- Needed: five a year, to hold an upright column down in the hub of a table-top machine.
- Datum: the column's axis, and the hub's flat top face as height 0.
- Hub: 74 mm across, with four M5 threads, 9 mm deep, on a 52 mm circle at 28, 118, 208 and 298 degrees.
- Column: 32 mm outside, rising through the piece. Its foot is a 44 mm flange in a socket of the hub, and stands 0.2 mm proud of the hub's face.
- The piece goes on over the column's top, which is 32 mm across.
- Load: 100 N sideways on the column, 232 mm above the hub's face, from any direction. A pin elsewhere carries twist.
- Dry laboratory; hands and a thin cable pass over it.

The sideways push tries to lever the column's foot out of its socket with 23.2 N m. A plain ring over the flange holds it. If one screw took all of this, 48 mm from the flange's far edge, it would carry 23.2 / 0.048 = 483 N, which is light work for an M5.

I turn the ring from 6061 bar to the hub's 74 mm and drill it on the mill. The bore is 32.3 mm, so the ring slides over the column without gripping it and overlaps the flange by nearly 6 mm all round. Since the flange stands 0.2 mm proud, the ring presses on it before it can meet the hub.

The ring is 11 mm high. Counterbores 6 mm deep sink the 5 mm screw heads and leave 5 mm of metal under them. A 1 mm chamfer on the upper rim spares hands and cable.

CAD program (CadQuery, mm):

```python
"""Hub collar. z = 0 is its underside, which rests on the column's flange, 0.2 mm above the hub's top face."""

import cadquery as cq

LEAD_IN = 0.4  # chamfer on both ends of the bore and on the lower rim
CLEAR = {2: 2.2, 2.5: 2.9, 3: 3.4, 4: 4.5, 5: 5.5, 6: 6.6}
COUNTERBORE = {3: 6, 4: 7.5, 5: 9.5}
HUB_D = 74
COLLAR_H = 11
COLLAR_EDGE = 1
COLLAR_SCREW_R, COLLAR_SCREW_ANGLE, COLLAR_SINK = 26, 28, 6
COLLAR_PLAY = 0.3
COLUMN_D = 32

COLLAR_R = (COLUMN_D + COLLAR_PLAY) / 2

collar = (
    cq.Workplane("XY")
    .circle(HUB_D / 2)
    .circle(COLLAR_R)
    .extrude(COLLAR_H)
    .faces("<Z")
    .edges()
    .chamfer(LEAD_IN)
    .faces(">Z")
    .edges(cq.selectors.RadiusNthSelector(0))
    .chamfer(LEAD_IN)
    .faces(">Z")
    .edges(cq.selectors.RadiusNthSelector(-1))
    .chamfer(COLLAR_EDGE)
    .faces(">Z")
    .workplane(origin=(0, 0, COLLAR_H))
    .polarArray(COLLAR_SCREW_R, COLLAR_SCREW_ANGLE, 360, 4)
    .cboreHole(CLEAR[5], COUNTERBORE[5], COLLAR_SINK)
)

result = collar
```
